- Closes the lower end of an underwater probe at 15 m (1.5 bar) and passes its electrical fittings.
- Datum: the tube's lower end face, on the axis.
- Tube: 130 mm outside, seal bore 122 H8 from 12 mm up, mouth 123.6 mm. Radial M4 screws sit 6 mm up, at 0, 90 and 180°.
- Downward: six M10 fittings and two spares, 16 mm hexagons with face seals, 20 mm stems, and 5 mm nuts inside.
- Sideways: two M10 fittings at 0 and 180°, 17 mm down, with 20 mm stems.
- Inside: three M5 frame rods at radius 49 mm, at 30, 150 and 270°.
- Below: a stack of rings seats 40 mm down, drawn up by three M5 rods at radius 53 mm, at 90, 210 and 330°, 80 N each. Its sleeve has a 126.4 mm bore.
- It is opened for service. 60 a year.

Nearly every surface here is round, so the cap is turned from acetal bar, which does not corrode and takes threads; ports and notches are machined afterwards.

The spigot runs 0.2 mm inside the seal bore and has two O-rings, 117 x 3 mm. Their grooves leave 2.4 mm, a squeeze of 20 %. Over the rings the cap measures 123.2 mm, so they pass the screw holes in the mouth untouched.

The floor is 14 mm: with a 5 mm nut it uses 19 of the stem's 20 mm. Eight holes at radius 29 mm lie 22 mm apart, so hexagons 18.5 mm over corners clear each other. The 84 mm hollow leaves room for the nuts and 20 mm of wall for the side fittings.

Depth pushes the cap home with 11,700 mm² x 0.15 = 1.75 kN, 5.6 MPa on the 313 mm² of shoulder that the notches and the 0.3 mm chamfer in the tube's mouth leave. Two notches let a blade lever it out.

The model, in build123d:

```python
"""Lower cap. The tube's end lies on z = 0."""

import math
from build123d import *

CLEAR = {2.5: 2.9, 3: 3.4, 4: 4.5, 5: 5.5, 6: 6.6, 8: 8.4, 10: 10.2, 12: 12.2, 16: 16.25, 20: 20.5}
PITCH = {2.5: 0.45, 3: 0.5, 4: 0.7, 5: 0.8, 6: 1, 8: 1.25, 10: 1.5, 12: 1.75, 20: 2.5}
MOUTH_L = 9
COLLAR_R = 61.6
SPIGOT_R, SPIGOT_L, GROOVE_R, GROOVE_W, GROOVES_AT = 60.8, 28, 58.6, 4.15, (15.5, 22.5)  # for O-rings 117 x 3
CAP_SCREW_AT = 6
LOWER_SCREW_ANGLES = (0, 90, 180)
CAP_FLANGE_R = 63
PRY_ANGLES, PRY_R, PRY_D, PRY_H = (135, 315), 58, 40, 6  # notches where a blade levers against the tube's end
CAP_BODY_H, CAP_FLOOR, CAP_HOLLOW_R, PORT_R, PORTS = 40, 14, 42, 29, 8
SIDE_PORT_DROP, SIDE_PORT_SEAT, SIDE_PORT_D = 17, 62, 20
TIE_R = 53
TIE_ANGLES = (90, 210, 330)
ROD_R = 49
ROD_ANGLES = (30, 150, 270)
DOWN = (Align.CENTER, Align.CENTER, Align.MAX)
FLIP = Rot(180, 0, 0)


def polar(radius, angle, z=0.0):
    return Vector(radius, 0, z).rotate(Axis.Z, angle)


def radial(radius, angle, z):
    """A place on a round wall, its z axis pointing outward."""
    return Plane(origin=polar(radius, angle, z), x_dir=polar(1, angle + 90), z_dir=polar(1, angle)).location


PORT_ANGLES = [(k + 0.5) * 360 / PORTS for k in range(PORTS)]


def section(*points):
    """Half a section for a revolve about z, through points (r, z); a third number rounds that corner."""
    with BuildSketch(Plane.XZ) as half:
        with BuildLine():
            Polyline(*[point[:2] for point in points], close=True)
        make_face()
        for r, z, blend in (point for point in points if len(point) == 3):
            fillet(half.vertices().sort_by_distance((r, z, 0))[0], blend)
    return half.sketch


def tapped(place, size, depth, drilled):
    """A blind tapped hole below a place: the thread, the core hole beyond it and the drill's point."""
    core = round(size - PITCH[size], 1) / 2
    with BuildPart() as hole:
        revolve(section((0, 1), (size / 2, 1), (size / 2, -depth), (core, -depth), (core, -drilled), (0, -drilled - core * math.tan(math.radians(20)))), axis=Axis.Z)
    return place * hole.part


def bored(place, diameter, depth, above=1):
    """A plain hole below a place."""
    with BuildPart() as hole:
        with Locations((0, 0, above)):
            Cylinder(diameter / 2, depth + above, align=DOWN)
    return place * hole.part


CAP_TAP = (10, 12)
ROD_TAP = (12, 15)


def spigot(way):
    """The outline of a cap's plug with its two seal grooves, from the flange on z = 0 along way."""
    points = [(COLLAR_R, 0), (COLLAR_R, MOUTH_L - 0.5), (SPIGOT_R, MOUTH_L + 0.5)]
    for middle in GROOVES_AT:
        near, far = middle - GROOVE_W / 2, middle + GROOVE_W / 2
        points += [(SPIGOT_R, near), (GROOVE_R, near), (GROOVE_R, far), (SPIGOT_R, far)]
    return [(r, way * z) for r, z in (*points, (SPIGOT_R, SPIGOT_L - 1), (SPIGOT_R - 0.6, SPIGOT_L))]


def pry_notch(angle):
    with BuildPart() as notch:
        with Locations(polar(PRY_R + PRY_D / 2, angle)):
            Cylinder(PRY_D / 2, PRY_H)
    return notch.part


floor = CAP_FLOOR - CAP_BODY_H
with BuildPart() as cap:
    revolve(section((0, -CAP_BODY_H), (CAP_FLANGE_R - 1, -CAP_BODY_H), (CAP_FLANGE_R, 1 - CAP_BODY_H), (CAP_FLANGE_R, 0), *spigot(1), (CAP_HOLLOW_R + 0.5, SPIGOT_L), (CAP_HOLLOW_R, SPIGOT_L - 0.5), (CAP_HOLLOW_R, floor), (0, floor)), axis=Axis.Z)
    add([bored(Pos(polar(PORT_R, angle, floor)), CLEAR[10], CAP_FLOOR) for angle in PORT_ANGLES], mode=Mode.SUBTRACT)  # M10 penetrators
    for angle in (0, 180):
        seat = radial(SIDE_PORT_SEAT, angle, -SIDE_PORT_DROP)
        add([bored(seat, SIDE_PORT_D, 0, 5), bored(seat, 10, SIDE_PORT_SEAT - CAP_HOLLOW_R + 2)], mode=Mode.SUBTRACT)
    add([tapped(radial(COLLAR_R, angle, CAP_SCREW_AT), 4, *CAP_TAP) for angle in LOWER_SCREW_ANGLES], mode=Mode.SUBTRACT)
    add([tapped(Pos(polar(ROD_R, angle, SPIGOT_L)), 5, *ROD_TAP) for angle in ROD_ANGLES], mode=Mode.SUBTRACT)
    add([tapped(Pos(polar(TIE_R, angle, -CAP_BODY_H)) * FLIP, 5, *ROD_TAP) for angle in TIE_ANGLES], mode=Mode.SUBTRACT)
    add([pry_notch(angle) for angle in PRY_ANGLES], mode=Mode.SUBTRACT)

result = cap.part
```
